- Two of these close the friction stack of a wrist joint's brake, one at each end. Each gives a friction washer a hard face that turns with the shaft.
- Shaft: 15 mm across, with two opposite flats, each 6.8 mm from the axis.
- Friction washer on one face: sintered bronze, 22 mm outside, 15.1 mm inside.
- A spring presses the stack with 50 N. When the brake slips, each spacer takes up to 0.14 N·m.
- A threaded ring sets the spring; slipping must never turn it.
- Dry, inside a closed joint.
- 30,000 a year.

If this disc could creep round the shaft, it would drag the threaded ring with it and change the brake's slip. Its hole therefore copies the shaft's two flats, with 0.08 mm of play so that it drops on by hand. The flats meet it about 3.1 mm either side of their middle, so 0.14 N·m makes only some 23 N at each contact. A thickness of 1 mm is enough.

The outside is 22 mm, the same as the washer, so the bronze is backed to its edge. That leaves about 3.4 mm of ring round the hole, plenty for a punch.

At 30,000 a year a compound die pays: it cuts hole and outline in one stroke and keeps them concentric. C45 is hardened afterwards, so that the bronze wears and this face doesn't.

CAD program (FreeCAD, mm):

```python
"""Small brake spacer."""

import FreeCAD as App
import Part
from FreeCAD import Vector

SHIM_T = 1  # spacers and friction washers of the brake
SHAFT_FLAT = 0.7  # depth of the two flats that drive the spacers


class Small:
    """The three wrists: size 14 gear, 50 mm motor."""
    shaft_end_r = 7.5
    shim_r = 11


def spacer_hole(s):
    """Radius and half width of the hole that sits on the shaft's flats."""
    return s.shaft_end_r + 0.08, s.shaft_end_r - SHAFT_FLAT + 0.08


s = Small

r, half = spacer_hole(s)
hole = Part.makeCylinder(r, SHIM_T).common(
    Part.makeBox(2 * half, 3 * r, SHIM_T, Vector(-half, -1.5 * r, 0)))
piece = Part.makeCylinder(s.shim_r, SHIM_T).cut(hole)

result = piece
Part.show(result)
```
